Two cross beams, 265 mm apart, carry a loaded column. Their undersides are in tension, the rear one with about 100 MPa near the column and less farther along. We need a plate that closes the bay between them from below and also holds the car's stop.

Measure from the corner of rear beam and side beam, x across, y along. The stop is a block 210 mm long and 100 wide, centred at x = 115, y = 585, under the plate. Its buffers hit 90 mm below the plate with about 36 kN, from either side along x. Also underneath, a cable chain's bracket centred at x = 140, y = 475 takes two M6 screws 84 mm apart along y. The cables turn upward at x = 60, y = 475, and an M6 earth screw is wanted near them. The bay is 1,230 mm long. Build quantity: 12 a year.

A plate welded across the tension side of two beams must not simply end, because its last weld would crack first. This one fills the bay to y = 655 and there ends in a half round of 122.5 mm radius. From it a 10 mm strip runs on along each beam to y = 965, where the beams bend less.

The stop is held by four M20 screws in 22 mm holes, 140 × 56 mm apart. A hit gives 36 × 0.09 = 3.2 kN m, which the 140 mm spacing turns into about 12 kN on each of two screws. The plate is 30 mm thick, so it stays stiff under that and serves as the lower flange of the box under the column.

The cables pass through a 70 mm square opening with 15 mm corners. Two M6 threads take the chain's bracket, and a third, at x = 175, y = 453, the earth screw.

Flame-cut from S355, then drilled and tapped.

The part in build123d (millimetres):

```python
"""Stop plate. The corner of rear beam and side beam lies at x = -565, y = -615; z = 0 is the plate's underside."""

from build123d import *

SHUTTLE = 900  # the car's travel from stop to stop
SIDES = (-1, 1)
CORNERS = [(sx, sy) for sy in SIDES for sx in SIDES]
CLEAR = {6: 6.6, 8: 9, 10: 11, 12: 13.5, 16: 17.5, 20: 22}
INNER_SILL_X, INNER_SILL_WIDE = 685, 120
SHUTTLE_CHAIN_Y = -140
STOP_Y = -30
STOP_PAD = (130, 150, 20)
SHUTTLE_BUFFER = (125, 50)
STOP_HOME = INNER_SILL_WIDE / 2 + STOP_PAD[2] - INNER_SILL_X  # the face that the left buffer meets
BEAM_IN = 615
CROSS_X = (-300, 60)
REAR_BEAM_X = -615
REAR_BEAM_WIDE = 100
STOP_PLATE_Y, STOP_PLATE_T, STOP_CHAIN_X, CABLE_RISE_X = (-BEAM_IN, 40), 30, -425, -505
STOP_HORN = (10, 350)  # beyond a half round the stop plate runs out along both cross beams, to where they bend less: width, y
STOP_SCREWS = (140, 56)
STOP_LUG_LONG = -2 * STOP_HOME - SHUTTLE - 2 * SHUTTLE_BUFFER[1]
STOP_LUG_X = STOP_HOME + SHUTTLE_BUFFER[1] + STOP_LUG_LONG / 2
WAY_D = 70
DEVICES = {
    "Supply box": (160, 100, 80), "Junction box": (300, 130, 130), "Travel inverter": (320, 180, 160), "Contactor": (150, 70, 100), "Servo drive": (220, 110, 150),
    "Obstacle sensor": (80, 80, 50), "Position laser": (100, 60, 110), "Scale reader": (60, 40, 45), "Dock switch": (80, 40, 80), "Limit switch": (40, 40, 20),
    "Coil sensor": (100, 70, 60), "Stop button box": (70, 70, 55), "Remote IO": (130, 100, 45), "Travel chain end": (64, 60, 35), "Shuttle chain end": (64, 60, 35)}
EAR = 20
CHILD_EARTH = (-390, SHUTTLE_CHAIN_Y - 22)
HIGH = (Align.CENTER, Align.CENTER, Align.MAX)
PX = (1, 0, 0)
PY = (0, 1, 0)
PZ = (0, 0, 1)
NZ = (0, 0, -1)


def grid(x, y):
    return [(sx * x / 2, sy * y / 2) for sx, sy in CORNERS]


def at(x, y, z, up=PZ, along=None):
    """A place with its z along up and its x along along."""
    return Location(Plane((x, y, z), x_dir=along or (PY if up[0] else PX), z_dir=up))


def on(points, z, up=PZ):
    """Places for holes or screws on the face at height z."""
    return [at(x, y, z, up) for x, y in points]


def bore(places, d, depth):
    with Locations(*places):
        Cylinder(d / 2, depth, align=HIGH, mode=Mode.SUBTRACT)


def ears(name, x=0, y=0, upright=False):
    """The two screw holes of a sensor or switchgear case."""
    step = (DEVICES[name][0] + EAR) / 2
    return [(x, y + s * step) if upright else (x + s * step, y) for s in SIDES]


BAY_X = (REAR_BEAM_X + REAR_BEAM_WIDE / 2, CROSS_X[0])
BAY_WIDE = BAY_X[1] - BAY_X[0]
BAY_MID = sum(BAY_X) / 2

left, (horn, tip) = REAR_BEAM_X + REAR_BEAM_WIDE / 2, STOP_HORN
with BuildPart() as shelf:
    with BuildSketch():
        with Locations((left, STOP_PLATE_Y[0])):
            Rectangle(CROSS_X[0] - left, tip - STOP_PLATE_Y[0], align=Align.MIN)
        with Locations((BAY_MID, tip)):
            SlotOverall(2 * (tip - STOP_PLATE_Y[1]), BAY_WIDE - 2 * horn, rotation=90, mode=Mode.SUBTRACT)
        with Locations((CABLE_RISE_X, SHUTTLE_CHAIN_Y)):
            RectangleRounded(WAY_D, WAY_D, 15, mode=Mode.SUBTRACT)
    extrude(amount=STOP_PLATE_T)
    bore(on([(STOP_LUG_X + x, STOP_Y + y) for x, y in grid(*STOP_SCREWS)], STOP_PLATE_T), CLEAR[20], STOP_PLATE_T)
    bore(on(ears("Shuttle chain end", STOP_CHAIN_X, SHUTTLE_CHAIN_Y, True), 0, NZ), 6, STOP_PLATE_T)
    bore(on([CHILD_EARTH], STOP_PLATE_T), 6, STOP_PLATE_T)

result = shelf.part
```
